- Job: joins the clevis and the crank of a clamp's toggle.
- Datum: clevis pin's axis. The crank pin is parallel to it, 17 mm away.
- Clevis pin 6.07, crank pin 5.97, both ground and at 60 HRC. They turn in their forks, so they must sit fast in this part.
- Fork gaps: 4.4 at the clevis, 4.2 at the crank.
- Fork floors: 6 mm from the clevis pin's axis, 5.5 mm from the crank pin's.
- A release pin pushes on its edge above the clevis pin with up to 150 N; that pin will be cut to length.
- Holding load: 5.7 kN, pushing the two pins together. On opening it pulls lightly.
- It is greased, and swings for a million cycles. 1,500 a year.

The load is almost pure compression, so a plain flat bar with round ends does the job. It is 4 mm thick for the 4.2 and 4.4 gaps, and 9.5 wide. The end radius of 4.75 clears the nearer fork floor by about 0.7 mm.

On the 38 mm² section 5.7 kN gives 150 MPa. The pressed eyes see more: 5,714 / (5.95 x 3.4) = 280 MPa on their bearing faces.

That calls for hardened 42CrMo4, but only to 45 HRC. The pins are pressed in with 0.02 mm interference and stretch the 1.7 mm wall round each eye; a fully hard eye could crack. The link is milled, hardened, then ground at eyes and sides, since the press fit and the pins' spacing depend on the eyes. All outline edges have 0.3 chamfers, which lead it into both forks.

The model, in build123d:

```python
"""Link. Origin on the clevis pin; the crank pin lies along x. Its chamfers lead it into both forks."""

from build123d import *

PIN_RUN, PIN_PRESS = 0.03, 0.02  # the two ground linkage pins: play in their bearings, interference in the link's ground eyes
LEAD_IN = 0.3
LINK = 17
LINK_R = 4.75
LINK_T = 4
NEEDLE_BORE = 6.1
CLEVIS_PIN_D = NEEDLE_BORE - PIN_RUN
PIN_BUSH_BORE = 6
CRANK_PIN_D = PIN_BUSH_BORE - PIN_RUN
EYES = [(0, CLEVIS_PIN_D - PIN_PRESS), (LINK, CRANK_PIN_D - PIN_PRESS)]


def pin_hole(x, z, d, width):
    """The room of a hole of the linkage along y, chamfered at both mouths."""
    r, c, half = d / 2, LEAD_IN, width / 2
    with BuildPart(mode=Mode.PRIVATE) as hole:
        with BuildSketch() as section:
            Polygon((0, -half), (r + c, -half), (r, c - half), (r, half - c), (r + c, half), (0, half), align=None)
        revolve(section.sketch, Axis.Y)
    return Pos(x, 0, z) * hole.part


def link_outline():
    with BuildSketch(mode=Mode.PRIVATE) as sketch:
        with Locations((LINK / 2, 0)):
            SlotCenterToCenter(LINK, 2 * LINK_R)
    return sketch.face()


with BuildPart() as piece:
    extrude(Plane.XZ.offset(-LINK_T / 2) * link_outline(), LINK_T, dir=(0, -1, 0))
    chamfer(piece.edges().filter_by(Axis.Y, reverse=True), LEAD_IN)
    for x, d in EYES:
        add(pin_hole(x, 0, d, LINK_T), mode=Mode.SUBTRACT)

result = piece.part
```
